- Purpose: hand knob of a small gas valve, which also lets the operator see a shut indicator beneath it.
- Datum: the spindle's shoulder, on which the knob sits; z up, valve shut.
- Spindle: 7 mm square with corners on 8.4 mm, z = 0 to 4.9. The knob must not lift off or rattle.
- Indicator: fixed disc, 31.5 mm diameter, z = -1.9 to -0.9, with a green sector to be seen round a radius of 10.5 mm.
- Bonnet nut: hexagon with corners on 31.2 mm up to z = -6, standing on a 35 mm shoulder at z = -14.
- A printed film, 30 mm across and 0.5 thick, is bonded on top. Its window is 6 mm wide, with round ends whose centres lie 40° apart at that radius.
- The knob turns 180° and rises 0.75 mm; up to 2 N m by gloved fingers.
- Clean room, wiped often. 2,400 a year.

Gloved fingers must turn 2 N m, and the knob has to reach down over a hexagon while showing what lies under it. It is turned from 6061 bar, then milled and anodised black. Metal holds the small thread of a set screw, and anodising stands wiping.

The skirt is bored 32.5, which clears both the nut's corners and the indicator. It ends 1 mm above the nut's shoulder. Outside, the knob is 41.5 across with six shallow flutes of 25 mm radius, which still leave about 2.1 mm of skirt wall.

The web is 5 mm thick under the film and holds a 7.1 mm square hole. Its corner radius of 1.5 suits a small cutter and clears the spindle's rounded corners. An M3 hole from the side meets the square 2.5 mm above the shoulder, so one screw stops both lift and rattle.

The window well is 8 mm wide, 1 mm more on each side than the film's window, so its edges stay out of sight. A 0.5 mm recess seats the film flush.

CAD program (FreeCAD, mm):

```python
"""Valve knob. The skirt's lower edge lies on z = 0 here, so the brief's datum, the spindle's shoulder, is at z = 13."""

import math

import FreeCAD as App
import Part
from FreeCAD import Vector

STEM_AF = 7
STEM_PLAY = 0.1
STEM_CORNER = 1.5
WHEEL_D = 41.5
WHEEL_H = 18.5
WHEEL_ROOM = 32.5
WHEEL_WEB_Z = 13
WHEEL_SKIRT_D, WHEEL_CROWN_D, WHEEL_BAND = 38, 32.5, (3, 16)
FLUTES, FLUTE_R, FLUTE_ROOT = 6, 25, 18.4
FACE_D, FACE_T = 30, 0.5
WINDOW_R = 10.5
WINDOW_ARC = 40
WINDOW_WELL = 8
SET_D = 3
SET_Z = 15.5
SET_TURN = 150

ORIGIN = Vector(0, 0, 0)
AXIS = Vector(0, 0, 1)


def polar(r, angle):
    return Vector(r * math.cos(math.radians(angle)), r * math.sin(math.radians(angle)), 0)


def half_section(*corners):
    """Half section of a round piece, from (diameter, height) corners."""
    points = [Vector(d / 2, 0, z) for d, z in corners]
    return Part.Face(Part.makePolygon(points + points[:1]))


def bore(d, z0, z1):
    return Part.makeCylinder(d / 2, z1 - z0, Vector(0, 0, z0))


def rim(piece, d, z):
    """The round edge of diameter d at height z."""
    circles = [e for e in piece.Edges if isinstance(e.Curve, Part.Circle)]
    return [e for e in circles
            if abs(2 * e.Curve.Radius - d) < 0.01 and (e.Curve.Center - Vector(0, 0, z)).Length < 0.01]


def window(width, turn=90):
    start, end = turn - WINDOW_ARC / 2, turn + WINDOW_ARC / 2
    inner, outer = WINDOW_R - width / 2, WINDOW_R + width / 2
    start_tip = polar(WINDOW_R, start) + polar(width / 2, start - 90)
    end_tip = polar(WINDOW_R, end) + polar(width / 2, end + 90)
    arcs = [
        Part.Arc(polar(outer, start), polar(outer, turn), polar(outer, end)),
        Part.Arc(polar(outer, end), end_tip, polar(inner, end)),
        Part.Arc(polar(inner, end), polar(inner, turn), polar(inner, start)),
        Part.Arc(polar(inner, start), start_tip, polar(outer, start)),
    ]
    return Part.Face(Part.Wire([arc.toShape() for arc in arcs]))


def flutes():
    scallop = Part.makeCylinder(FLUTE_R, WHEEL_H, Vector(FLUTE_ROOT + FLUTE_R, 0, 0))
    return [scallop.rotated(ORIGIN, AXIS, i * 360 / FLUTES) for i in range(FLUTES)]


knob = half_section((0, 0), (WHEEL_SKIRT_D, 0), (WHEEL_D, WHEEL_BAND[0]), (WHEEL_D, WHEEL_BAND[1]),
                    (WHEEL_CROWN_D, WHEEL_H), (0, WHEEL_H)).revolve(ORIGIN, AXIS, 360)
knob = knob.makeFillet(2, rim(knob, WHEEL_D, WHEEL_BAND[1]))
for scallop in flutes():
    knob = knob.cut(scallop)
knob = knob.cut(bore(WHEEL_ROOM, 0, WHEEL_WEB_Z))

stem_w = STEM_AF + STEM_PLAY
stem = Part.makeBox(stem_w, stem_w, WHEEL_H, Vector(-stem_w / 2, -stem_w / 2, 0))
stem = stem.makeFillet(STEM_CORNER, [e for e in stem.Edges if e.BoundBox.ZLength > WHEEL_H / 2])
knob = knob.cut(stem.rotated(ORIGIN, AXIS, SET_TURN))

knob = knob.cut(bore(FACE_D + 0.3, WHEEL_H - FACE_T, WHEEL_H))
knob = knob.cut(window(WINDOW_WELL).extrude(Vector(0, 0, WHEEL_H)))
knob = knob.cut(Part.makeCylinder(SET_D / 2, WHEEL_D, Vector(0, 0, SET_Z), polar(1, SET_TURN)))

result = knob.removeSplitter()
Part.show(result)
```
